We need the front shield of a servo motor: it bolts the motor to a robot's gearbox and carries the front bearing. Measure from the mounting face, z 0, forward positive.
- Gearbox: spigot 180 j6 x 4 mm; four 14 mm holes on a 215 mm circle at 45°; flange 192 mm square.
- Housing: joint at z -20, bore 174.07 mm; outline 192 mm square with 124 mm flats and corner channels down to radius 94. A 4 mm dowel stands out 4 mm at (91, 45).
- Four M8 screws from behind at (±86, ±54), tips at z -1.5, 14 kN each.
- Bearing 80 x 18 mm, z -28 to -10, free to slide; its spring needs 3 mm ahead of it.
- Seal 52 x 7 mm, z -3.5 to 3.5.
- Winding head: radius 58 to 78, up to z -14.

Bearing load 2,570 N, torque 80 N m, splashed and dusty. 20,000 a year.

One piece has to hold two spigots, a bearing seat and a seal seat on one axis. At this volume a die casting in A380 pays, with its fits and joint faces turned.

The hub for the bearing has a 5 mm wall and stands inside the winding head, which saves length. A 5 mm web joins it to the rim, with eight low ribs that end 4 mm short of the winding. The bearing's bore has 0.02 mm of play, so that the ring can slide.

The flange is 12 mm thick. The M8 threads run from z -20 to -6, and the casting's thread fills 7/8 of that length at the 8 mm diameter, which gives 14,000 / (7/8 × π × 8 × 14) = 45 MPa of shear. Notches 6 mm deep in the mounting face leave room for the screws' tips.

Pockets cored round the bolt bosses and behind the rim thin the heavy places, so that the casting freezes more evenly; the roots of the flange's corners stay the slowest. The rear spigot has a groove for a 2 mm O-ring. Bolt seats are spot-faced with a 26 mm cutter. Its corner radius is 0.5 mm, which leaves 25 mm flat for the washer of an M12 bolt, 24 mm wide. A 1.5 mm radius would leave only 23 mm, and the washer's edge would ride on it.

The model, in FreeCAD:

```python
"""Front shield."""

import math
import FreeCAD as App
import Part
from FreeCAD import Vector

SIDE = 192
FLANGE_T = 12
FRONT_SEAM = -20
FLAT = 124
CHANNEL_FLOOR_R = 94
EDGE_R = 3
CREASE_R = 4
EAR_R = 20
SPIGOT_D, SPIGOT_L = 180, 4
BOLT_CIRCLE, BOLT_HOLE, BOLT_CHAMFER = 215, 14, 0.5
SPOT_D, SPOT_DEPTH, SPOT_CORNER_R = 26, 0.4, 0.5  # the corner radius leaves 25 mm flat, for the 24 mm washer of an M12 bolt
NOTCH_W, NOTCH_DEPTH = 21, 6
LOBE_FAR, LOBE_NEAR = 86, 54
TIE_PLACES = [(a * LOBE_FAR, b * LOBE_NEAR) for a, b in ((1, 1), (-1, 1), (-1, -1), (1, -1))]
TIE_D = 8
STOCK = 0.5
SHORT_DRAFT = 1.5
RIM_DRAFT = 2
PIN_DRAFT = 3
POCKET_DRAFT = 4
RIB_T, INSIDE_R = 4, 0.8
LEAD_IN = 0.8
FRONT_BORE = 174
INNER_SPIGOT_L, SPIGOT_PLAY, SPIGOT_WALL, SPIGOT_LEAD_L = 8, 0.01, 4, 1.5
FRONT_SEAT_OPENS = 0.07
FRONT_SPIGOT_D = FRONT_BORE + FRONT_SEAT_OPENS - SPIGOT_PLAY
RING_GROOVE_DEPTH = 1.5
RING_GROOVE_W = 2.65
RING_GROOVE_AT = 2.5
DOWEL_AT = (91, 45)
DOWEL_D = 4
DOWEL_HOLE = (4.3, 4.5)
FRONT_BEARING = (40, 80, 18)
SEAL = (35, 52, 7)
FRONT_BEARING_AT = FRONT_SEAM - INNER_SPIGOT_L
WAVE_H = 3
WEB_FRONT, WEB_REAR = -2, FRONT_BEARING_AT + FRONT_BEARING[2] + WAVE_H
SEAL_AT, SEAL_LAND_D = -3.5, 46
HUB_WALL, FLOAT_PLAY = 5, 0.02
FRONT_RIBS, FRONT_RIB_H = 8, 3
RIM_WALL, RIM_CORNER_WALL, RIM_CHANNEL_FLOOR, RIM_POCKET_W, RIM_POCKET_FLOOR = 2.8, 2.2, -8.5, 76, -5
EAR_POCKET_DEPTH, EAR_SLOT_R, EAR_SLOT_L, EAR_SLOT_W = 7, 94, 22, 3.5
EAR_ARC_R, EAR_ARC, EAR_ARC_W = 13.5, 150, 3
DOWEL_CORE_D, DOWEL_CORE_L = 3.7, 10.5
QUARTERS = (45, 135, 225, 315)
BOLT_PLACES = [(BOLT_CIRCLE / 2 * math.cos(math.radians(a)), BOLT_CIRCLE / 2 * math.sin(math.radians(a))) for a in QUARTERS]
ORIGIN, Z = Vector(0, 0, 0), Vector(0, 0, 1)


def lean(depth, angle):
    """How far a face with that draft moves over that depth."""
    return depth * math.tan(math.radians(angle))


def joined(runs):
    """A closed wire through runs of one point (a corner) or three points (an arc), with lines between them."""
    edges = []
    for run, following in zip(runs, runs[1:] + runs[:1]):
        if len(run) == 3:
            edges.append(Part.Arc(*run).toShape())
        if run[-1].distanceToPoint(following[0]) > 1e-6:
            edges.append(Part.LineSegment(run[-1], following[0]).toShape())
    return Part.Wire(edges)


def outline(points):
    """A face through corners (r, z) or (r, z, radius): the half section of a round piece."""
    corners = [Vector(p[0], 0, p[1]) for p in points]
    runs = []
    for i, p in enumerate(points):
        at = corners[i]
        if len(p) == 3:
            a = (corners[i - 1] - at).normalize()
            b = (corners[(i + 1) % len(corners)] - at).normalize()
            half = a.getAngle(b) / 2
            reach = p[2] / math.tan(half)
            middle = at + (a + b).normalize() * (p[2] / math.sin(half) - p[2])
            runs.append([at + a * reach, middle, at + b * reach])
        else:
            runs.append([at])
    return Part.Face(joined(runs))


def turned(points):
    return outline(points).revolve(ORIGIN, Z, 360)


def rounded(arcs, z, inset=0):
    """A counterclockwise wire through arcs (x, y, radius, from, to); the arcs that turn clockwise are hollow."""
    runs = []
    for x, y, radius, start, end in arcs:
        radius += inset if end < start else -inset
        angles = [math.radians(a) for a in (start, (start + end) / 2, end)]
        runs.append([Vector(x + radius * math.cos(a), y + radius * math.sin(a), z) for a in angles])
    return joined(runs)


def drafted(arcs, z, height, angle):
    """A solid from z over that height, which narrows by the draft angle."""
    return Part.makeLoft([rounded(arcs, z), rounded(arcs, z + height, lean(abs(height), angle))], True, True)


def all_round(quarter):
    """The arcs of a whole outline from those in its first quadrant."""
    half = quarter + [(-x, y, radius, 180 - end, 180 - start) for x, y, radius, start, end in reversed(quarter)]
    return half + [(-x, -y, radius, start + 180, end + 180) for x, y, radius, start, end in half]


def rounded_rectangle(length, width, radius):
    return all_round([(length / 2 - radius, width / 2 - radius, radius, 0, 90)])


def slot(length, width):
    x = (length - width) / 2
    return [(x, 0, width / 2, -90, 90), (-x, 0, width / 2, 90, 270)]


def round_between_flats(flat, radius, crease):
    """The round part of an outline in the first quadrant, with the creases where it meets the flats."""
    near = flat + crease
    far = math.sqrt((radius + crease) ** 2 - near ** 2)
    a = math.degrees(math.atan2(near, far))
    return [(far, near, crease, 270, 180 + a), (0, 0, radius, a, 90 - a), (near, far, crease, 270 - a, 180)]


def plain_hole(size):
    """A blind hole of that diameter and depth, up from z = 0, with the drill's point."""
    r, depth = size[0] / 2, size[1]
    return turned([(0, 0), (r, 0), (r, depth), (0, depth + lean(r, 31))])


def body_outline():
    far, near = SIDE / 2 - EDGE_R, FLAT / 2 - EDGE_R
    return all_round([(far, near, EDGE_R, 0, 90),
                      *round_between_flats(FLAT / 2, CHANNEL_FLOOR_R, CREASE_R),
                      (near, far, EDGE_R, 0, 90)])


def spigot_section(spigot_d, bore, z, way):
    """What is turned off a shield's joint face at z and off its spigot, which points along way."""
    r, floor = spigot_d / 2, bore / 2 - RING_GROOVE_DEPTH
    far = RING_GROOVE_AT + RING_GROOVE_W
    corners = [(SIDE, 0), (r, 0), (r, RING_GROOVE_AT), (floor, RING_GROOVE_AT), (floor, far), (r, far),
               (r, INNER_SPIGOT_L - SPIGOT_LEAD_L), (r - LEAD_IN, INNER_SPIGOT_L), (SIDE, INNER_SPIGOT_L)]
    return [(u, z + way * v) for u, v in corners]


def rim_channel():
    """Cored from the front shield's joint face, between its spigot and its outer wall; the tie screws' bosses stand in it."""
    z, floor, inner = FRONT_SEAM - STOCK, RIM_CHANNEL_FLOOR, FRONT_BORE / 2 + 2 * STOCK
    depth = floor - z
    far, near, r = SIDE / 2 - RIM_WALL, FLAT / 2 - RIM_WALL, 2.5
    boss_x, boss_y = LOBE_FAR - TIE_D, LOBE_NEAR - TIE_D
    face = all_round([(far - r, boss_y - r, r, 0, 90),
                      (boss_x + r, boss_y + r, r, 270, 180),
                      (boss_x - r, near - r, r, 0, 90),
                      *round_between_flats(near, CHANNEL_FLOOR_R - RIM_CORNER_WALL, r),
                      (near - r, far - r, r, 0, 90)])
    channel = drafted(face, z, depth, RIM_DRAFT)
    # the dowel's boss
    boss = drafted(rounded_rectangle(4 * DOWEL_D, 4 * DOWEL_D, 3), z, depth, -RIM_DRAFT)
    channel = channel.cut(boss.translated(Vector(DOWEL_AT[0] + DOWEL_D, DOWEL_AT[1] + DOWEL_D, 0)))
    top = max(channel.Faces, key=lambda f: f.CenterOfMass.z)
    channel = channel.makeFillet(INSIDE_R, top.Edges)
    root = inner + lean(depth, RIM_DRAFT)  # the spigot's root is bevelled
    return channel.cut(turned([(0, z), (inner, z), (root, floor - INSIDE_R), (root + INSIDE_R, floor), (0, floor)]))


def rim_pockets():
    """Where the channel runs deeper, along each flat."""
    z = RIM_CHANNEL_FLOOR - INSIDE_R
    r, inner = 2, FRONT_BORE / 2 + 2 * STOCK + 1
    far, side = SIDE / 2 - RIM_WALL - 1 - r, RIM_POCKET_W / 2 - r
    near = math.sqrt((inner + r) ** 2 - side ** 2)
    a = math.degrees(math.atan2(side, near))
    arcs = [(far, side, r, 0, 90), (near, side, r, 90, 180 + a), (0, 0, inner, a, -a),
            (near, -side, r, 180 - a, 270), (far, -side, r, 270, 360)]
    pocket = drafted(arcs, z, RIM_POCKET_FLOOR - z, PIN_DRAFT)
    return [pocket.rotated(ORIGIN, Z, angle) for angle in (0, 90, 180, 270)]


def ear_pockets():
    """Cored from the flange face, inward and outward of each bolt's boss."""
    z = STOCK - EAR_POCKET_DEPTH
    inward = drafted(slot(EAR_SLOT_L, EAR_SLOT_W), z, EAR_POCKET_DEPTH, -POCKET_DRAFT)
    inward = inward.rotated(ORIGIN, Z, 90).translated(Vector(EAR_SLOT_R, 0, 0))
    a, r = EAR_ARC / 2, EAR_ARC_W / 2
    x, y = EAR_ARC_R * math.cos(math.radians(a)), EAR_ARC_R * math.sin(math.radians(a))
    arcs = [(0, 0, EAR_ARC_R + r, -a, a), (x, y, r, a, a + 180),
            (0, 0, EAR_ARC_R - r, a, -a), (x, -y, r, 180 - a, 360 - a)]
    outward = drafted(arcs, z, EAR_POCKET_DEPTH, -POCKET_DRAFT).translated(Vector(BOLT_CIRCLE / 2, 0, 0))
    return [pocket.rotated(ORIGIN, Z, angle) for pocket in (inward, outward) for angle in QUARTERS]


def front_shield_casting():
    end, seam = FRONT_BEARING_AT, FRONT_SEAM - STOCK
    hub_r, nose_r, wall_r = FRONT_BEARING[1] / 2 + HUB_WALL, SEAL[1] / 2 + HUB_WALL, FRONT_BORE / 2 - SPIGOT_WALL
    deep, shallow = lean(WEB_REAR - end, 2.2), lean(SPIGOT_L - WEB_FRONT, POCKET_DRAFT)
    casting = drafted(rounded_rectangle(SIDE, SIDE, EAR_R), -FLANGE_T, FLANGE_T + STOCK, SHORT_DRAFT)
    casting = casting.fuse(drafted(body_outline(), -FLANGE_T, FLANGE_T + seam, SHORT_DRAFT))
    casting = casting.fuse(Part.makeCone(SPIGOT_D / 2 + STOCK + 0.2, SPIGOT_D / 2 + STOCK, SPIGOT_L - STOCK, Vector(0, 0, STOCK)))
    casting = casting.fuse(Part.makeCone(FRONT_BORE / 2 + STOCK, FRONT_BORE / 2 + STOCK + 0.25, seam - end, Vector(0, 0, end)))
    casting = casting.removeSplitter()
    # The recess in the flange, the room for the winding head, and the cored hub
    recess_r = SPIGOT_D / 2 - SPIGOT_WALL
    casting = casting.cut(turned([(nose_r, SPIGOT_L), (nose_r + shallow, WEB_FRONT, 1.5), (recess_r - shallow, WEB_FRONT, 1.5), (recess_r, SPIGOT_L)]))
    casting = casting.cut(turned([(hub_r, end), (wall_r, end), (wall_r - deep, WEB_REAR, 2), (hub_r + deep, WEB_REAR, 2)]))
    seat, seal, land = FRONT_BEARING[1] / 2 - 0.3, SEAL[1] / 2 - 0.3, SEAL_LAND_D / 2 - 0.3
    casting = casting.cut(turned([(0, end), (seat, end), (seat - deep, WEB_REAR - STOCK, 1), (land - 0.4, WEB_REAR - STOCK), (land, SEAL_AT + STOCK),
                                  (seal - shallow, SEAL_AT + STOCK, 1), (seal, SPIGOT_L), (0, SPIGOT_L)]))
    middle = (hub_r + wall_r) / 2
    sections = []
    for z, inset in ((WEB_REAR + 1, 0), (WEB_REAR - FRONT_RIB_H, lean(FRONT_RIB_H + 1, 5))):
        u, v = (wall_r - hub_r + 4) / 2 - inset, (RIB_T + 0.5) / 2 - inset
        sections.append(Part.makePolygon([Vector(middle + a * u, b * v, z) for a, b in ((-1, -1), (1, -1), (1, 1), (-1, 1), (-1, -1))]))
    rib = Part.makeLoft(sections, True, True)
    casting = casting.fuse([rib.rotated(ORIGIN, Z, i * 360 / FRONT_RIBS) for i in range(FRONT_RIBS)]).removeSplitter()
    # Eight notches in the flange face; the tie screws end in the four that open toward +x and -x
    notch = drafted(slot(2 * NOTCH_W, NOTCH_W), STOCK, -NOTCH_DEPTH - STOCK, POCKET_DRAFT)
    notches = []
    for u, v in TIE_PLACES:
        far = u + math.copysign(NOTCH_W / 2, u)
        notches.append(notch.translated(Vector(far, v, 0)))
        notches.append(notch.rotated(ORIGIN, Z, 90).translated(Vector(v, far, 0)))
    casting = casting.cut(notches)
    casting = casting.cut(rim_channel())
    casting = casting.cut(rim_pockets())
    casting = casting.cut(ear_pockets())
    # Cored leads for the drills
    casting = casting.cut([Part.makeCone(BOLT_HOLE / 2 - 1, BOLT_HOLE / 2 - 0.35, FLANGE_T + STOCK, Vector(u, v, -FLANGE_T)) for u, v in BOLT_PLACES])
    # their mouths in the flange face are cast with the chamfer
    mouth = 1 + BOLT_CHAMFER + STOCK
    casting = casting.cut([Part.makeCone(BOLT_HOLE / 2 - 1, BOLT_HOLE / 2 + BOLT_CHAMFER + STOCK, mouth, Vector(u, v, STOCK - mouth)) for u, v in BOLT_PLACES])
    casting = casting.cut([Part.makeCone(3.1, 2.4, -NOTCH_DEPTH - seam, Vector(u, v, seam)) for u, v in TIE_PLACES])
    # runs on under the dowel, and hollows its boss
    casting = casting.cut(Part.makeCone(DOWEL_CORE_D / 2, DOWEL_CORE_D / 2 - lean(DOWEL_CORE_L, PIN_DRAFT), DOWEL_CORE_L, Vector(*DOWEL_AT, seam)))
    return casting.removeSplitter()


def front_hub_bore():
    """(r, z) through the front shield's hub, from the inside out."""
    end, seat, seal, land = FRONT_BEARING_AT, (FRONT_BEARING[1] + FLOAT_PLAY) / 2, SEAL[1] / 2, SEAL_LAND_D / 2
    return [(seat + LEAD_IN, end), (seat, end + LEAD_IN), (seat, WEB_REAR), (land, WEB_REAR), (land, SEAL_AT), (seal, SEAL_AT), (seal, SPIGOT_L - 1), (seal + 0.4, SPIGOT_L)]


def spot_face():
    """The seat of a flange bolt's washer, with its floor at z = 0."""
    r, h = SPOT_D / 2, 2 * SPOT_CORNER_R
    return turned([(0, -h), (r, -h), (r, 0, SPOT_CORNER_R), (0, 0)])


r = SPIGOT_D / 2
shield = front_shield_casting()
shield = shield.cut(turned([(r, 0), (SIDE, 0), (SIDE, SPIGOT_L), (r - LEAD_IN, SPIGOT_L), (r, SPIGOT_L - LEAD_IN)]))
shield = shield.cut(turned(spigot_section(FRONT_SPIGOT_D, FRONT_BORE, FRONT_SEAM, -1)))
shield = shield.cut(turned([(0, FRONT_BEARING_AT), *front_hub_bore(), (0, SPIGOT_L)]))
through = SPIGOT_L - FRONT_BEARING_AT
shield = shield.cut([Part.makeCylinder(BOLT_HOLE / 2, through, Vector(u, v, FRONT_BEARING_AT)) for u, v in BOLT_PLACES])
spot_z = SPOT_DEPTH - FLANGE_T
shield = shield.cut([spot_face().translated(Vector(u, v, spot_z)) for u, v in BOLT_PLACES])
shield = shield.cut([Part.makeCone(BOLT_HOLE / 2 + BOLT_CHAMFER, BOLT_HOLE / 2 - 1, 1 + BOLT_CHAMFER, Vector(u, v, spot_z)) for u, v in BOLT_PLACES])
shield = shield.cut([Part.makeCylinder(TIE_D / 2, through, Vector(u, v, FRONT_BEARING_AT)) for u, v in TIE_PLACES])
shield = shield.cut(plain_hole(DOWEL_HOLE).translated(Vector(*DOWEL_AT, FRONT_SEAM)))

result = shield.removeSplitter()
Part.show(result)
```
